- One of two plates that couple the halves of a separable cutlery handle. Tools fold directly against its back.
- Datum: handle centre, x along, y to the handle's back. The handle is 88 x 19.5 mm with round ends.
- Carries two separate headed studs at (-23, 0.45) and (17.5, 0.45), each with a 2 mm tail and a 2.6 mm neck on the mating side. They share a 50 N pull, and their tails may not stand up into the tool channel.
- Three 2.6 mm pins pass at (±35, -2) and (0, 5.3), flush with the mating face.
- The other plate is 0.8 mm thick. To part the halves, this plate slides 4 mm toward -x and must then stop. For this the other plate has a 3.15 mm wide slot at y = -5, and the stop stands at x = 4 when coupled.
- A sprung dimple on the other plate, 1 mm across its top with 45 degree sides, must click in at (-16.5, 0.45).
- 200,000 a year; regularly washed.

I keep everything in one stamping of 0.8 mm 420 stainless, hardened because tools and the dimple rub on it.

The stop needs no extra piece: a 3 mm peg is half sheared out of the sheet, 0.45 mm proud. It fits the slot and still leaves 0.35 mm of sheet joining it to the plate. As it lies off both centre lines, it also keeps the halves from being joined end for end.

Each stud hole is 2 mm and countersunk on the channel side, 0.45 mm deep at 90 degrees. The tail is spread into that cone and ends flush, so a blade can pass over it. The pin holes are countersunk the other way, since there the mating face must be clean.

The click is a plain 1.4 mm hole. The dimple's sloping sides widen from 1 mm, so they rest on the hole's rim and centre themselves without play.

The part in FreeCAD (millimetres):

```python
"""Stud liner."""

from math import atan, cos, sin

import FreeCAD as App
import Part
from FreeCAD import Vector

LENGTH, WIDTH, END_R = 88, 19.5, 9
LINER_T = 0.8
SCALE_T = 0.4
LINER_INSET = SCALE_T + 0.2
PIVOT_X, PIVOT_Y, ANCHOR_Y = 35, -2, 5.3
RIVETS = [(PIVOT_X, PIVOT_Y), (-PIVOT_X, PIVOT_Y), (0, ANCHOR_Y)]
RIVET_D = 2.6
SINK = 0.45
STUDS = [(x, 0.45) for x in (-23, 17.5)]
TAIL_D = 2
PEG = (4, -5)
PEG_D = 3
PEG_H = 0.45
CLICK, CLICK_D = (-16.5, 0.45), 1.4  # a hole for the sprung dimple on the other plate


def plan(inset):
    """The handle's barrel outline, drawn in by inset."""
    centre, r = LENGTH / 2 - END_R, END_R - inset
    lean = 2 * atan((WIDTH / 2 - END_R) / centre)
    x, y = centre + r * sin(lean), r * cos(lean)
    top_left, top_right = Vector(-x, y, 0), Vector(x, y, 0)
    low_left, low_right = Vector(-x, -y, 0), Vector(x, -y, 0)
    arcs = [
        Part.Arc(top_left, Vector(0, WIDTH / 2 - inset, 0), top_right),
        Part.Arc(top_right, Vector(centre + r, 0, 0), low_right),
        Part.Arc(low_right, Vector(0, inset - WIDTH / 2, 0), low_left),
        Part.Arc(low_left, Vector(-centre - r, 0, 0), top_left),
    ]
    return Part.Face(Part.Wire([arc.toShape() for arc in arcs]))


def sunk_hole(point, d, direction):
    """A through hole with a 90 degree countersink, cut from point along direction."""
    sink_r = d / 2 + SINK
    hole = Part.makeCylinder(d / 2, LINER_T, point, direction)
    return hole.fuse(Part.makeCone(sink_r, 0, sink_r, point, direction))


def inner_liner():
    liner = plan(LINER_INSET).extrude(Vector(0, 0, LINER_T))
    # the rivets are sunk from below
    for x, y in RIVETS:
        liner = liner.cut(sunk_hole(Vector(x, y, 0), RIVET_D, Vector(0, 0, 1)))
    return liner


liner = inner_liner()
for x, y in STUDS:
    liner = liner.cut(sunk_hole(Vector(x, y, LINER_T), TAIL_D, Vector(0, 0, -1)))
liner = liner.cut(Part.makeCylinder(CLICK_D / 2, LINER_T, Vector(*CLICK, 0)))

# the peg is half sheared
liner = liner.cut(Part.makeCylinder(PEG_D / 2, PEG_H, Vector(*PEG, LINER_T - PEG_H)))
liner = liner.fuse(Part.makeCylinder(PEG_D / 2, PEG_H, Vector(*PEG, -PEG_H)))

result = liner
Part.show(result)
```
